A float arm in a fuel tank must stop at 40° above level, adjustable on a test stand. Datum: the arm's pivot axis; depth counts outward from a fixed bracket's face. Within 28.5 mm of the axis, the bracket rises up to 3.5 mm above that face.
- The arm's root is a 12.5 mm round bar, centred at depth 12 and ending 38 mm from the pivot.
- The pivot stud's outer end is 5 mm in diameter; a washer's face at depth 19.9 is free to seat on.
- The bracket has an arc slot for an M3 clamp screw at 32.5 mm radius, 6 to 20° above level; the screw normally stands at 18°. Its head is 5.6 mm across, 2.4 mm high, and must be reached from outside.
- A 10 N knock on the float, 380 mm out, presses about 115 N on the stop.
- Fuel, no lubrication.
- 1,000 a year.

The stop has to follow the arm's own circle when it is adjusted, so it pivots on the same stud and is clamped at the bracket. One strip, bent into a U over the arm, does both. It is laser cut from 1.5 mm stainless 420, formed, then hardened and tempered, because the arm knocks on it.

The U's web is 9.5 mm wide and meets the bar between 28.5 and 38 mm from the pivot. The outer leg swings freely on the stud and props nothing, so the web is a cantilever from the foot. The bar presses 11.25 mm above the middle of the foot's sheet: 115 N gives about 1,290 N mm, or 360 MPa in the web. Beside the short slot, where only 6.1 mm of the foot's width is left, it gives about 565 MPa. Tempered at 200 to 300 °C, 420 yields at about 1,300 MPa, so both hold. The inside bend radius of 4 mm leaves the web flat where the bar touches.

The foot has a 3.4 mm arc slot that allows 37 to 48° with the screw at 18°. A second, short slot serves lower settings. The outer leg is cut back near the web so that a screwdriver reaches either slot.

The part in OpenSCAD (millimetres):

```openscad
// Full stop. x runs along the arm's centre line at the stop, z outward; the bracket's face is at z = -2, so depth is z + 2.

$fn = 96;
ARC_STEPS = $fn / 2;

FLOAT_UP = 203.2;  // the top setting, from the pivot to the plate that the float rests on
FLOAT_R = 380;
WELL_Y = 10;
PIN_L = 13;
AXLE_TIP_D = 5;
SHEET = 1.5;
STEP_H = 3.5;
SECTOR_R = 38;
STOP_R = 32.5;
STOP_SLOT_W = 3.4;
STOP_INNER = 28.5;
STOP_BEND = 4;
STOP_HUB = 5.5;
STOP_GAP = 3;
FULL_SLOTS = [[6, 11], [19, 30]];
FULCRUM_W = PIN_L;
FULCRUM_D = 12.5;
FLOAT_D = 64;
FLOAT_L = 60;
FLOAT_EDGE = 7;

function polar(r, angle) = [r * cos(angle), r * sin(angle)];

function arc(r, start, end, centre = [0, 0]) =
    [for (i = [0 : ARC_STEPS]) centre + polar(r, start + (end - start) * i / ARC_STEPS)];

// The arm's angle above level when the float's rim rests on a plate at this height above the pivot.
function swing(height) =
    let (
        along = FLOAT_R - sign(height) * (FLOAT_L / 2 - FLOAT_EDGE),
        under = FLOAT_D / 2 - FLOAT_EDGE
    )
    asin((height + FLOAT_EDGE) / norm([along, under])) + atan2(under, along);

FULL = swing(FLOAT_UP);
STOP_Z = WELL_Y + FULCRUM_W / 2 + 1.4;  // the inner face of the outer leg, behind a washer and the end play
STOP_LINE = FULCRUM_D / 2 - STOP_BEND;  // where a leaf starts to curve over the arm's root

// The sheet folded over the arm's root, from the leaf at z0 to the leaf at z1.
module folded(z0, z1) {
    inner = STOP_BEND;
    outer = STOP_BEND + SHEET;
    lower = [STOP_LINE, z0 + outer];
    upper = [STOP_LINE, z1 - inner];
    translate([STOP_INNER, 0, 0])
        rotate([90, 0, 90])
            linear_extrude(SECTOR_R - STOP_INNER)
                polygon(concat(
                    [[0, z0]],
                    arc(outer, -90, 0, lower),
                    arc(outer, 0, 90, upper),
                    [[0, z1 + SHEET], [0, z1]],
                    arc(inner, 90, 0, upper),
                    arc(inner, 0, -90, lower),
                    [[0, z0 + SHEET]]
                ));
}

module arc_slot(r, start, end, width) {
    polygon(concat(
        arc(r + width / 2, start, end),
        arc(width / 2, end, end + 180, polar(r, end)),
        arc(r - width / 2, end, start),
        arc(width / 2, start + 180, start + 360, polar(r, start))
    ));
}

// The part of a stop leaf that swings on the stud; it narrows to let a screwdriver by.
module stop_arm(z) {
    translate([0, 0, z])
        linear_extrude(SHEET)
            difference() {
                union() {
                    polygon([
                        [0, -STOP_HUB],
                        [STOP_INNER - STOP_HUB, -STOP_HUB],
                        [STOP_INNER + 2, 0],
                        [SECTOR_R, 0],
                        [SECTOR_R, STOP_LINE],
                        [0, STOP_LINE]
                    ]);
                    circle(STOP_HUB);
                }
                circle(AXLE_TIP_D / 2 + 0.1);
            }
}

module stop_foot(angle, slots, z) {
    end = STOP_GAP - angle;
    translate([0, 0, z])
        linear_extrude(SHEET)
            difference() {
                polygon(concat(
                    [[STOP_INNER, STOP_LINE], [SECTOR_R, STOP_LINE]],
                    arc(SECTOR_R, 0, end),
                    arc(STOP_INNER, end, 0)
                ));
                for (slot = slots)
                    arc_slot(STOP_R, -slot[1], -slot[0], STOP_SLOT_W);
            }
}

arm_z = STOP_Z;
foot_z = SHEET - STEP_H;

union() {
    folded(foot_z, arm_z);
    stop_foot(FULL, FULL_SLOTS, foot_z);
    stop_arm(arm_z);
}
```
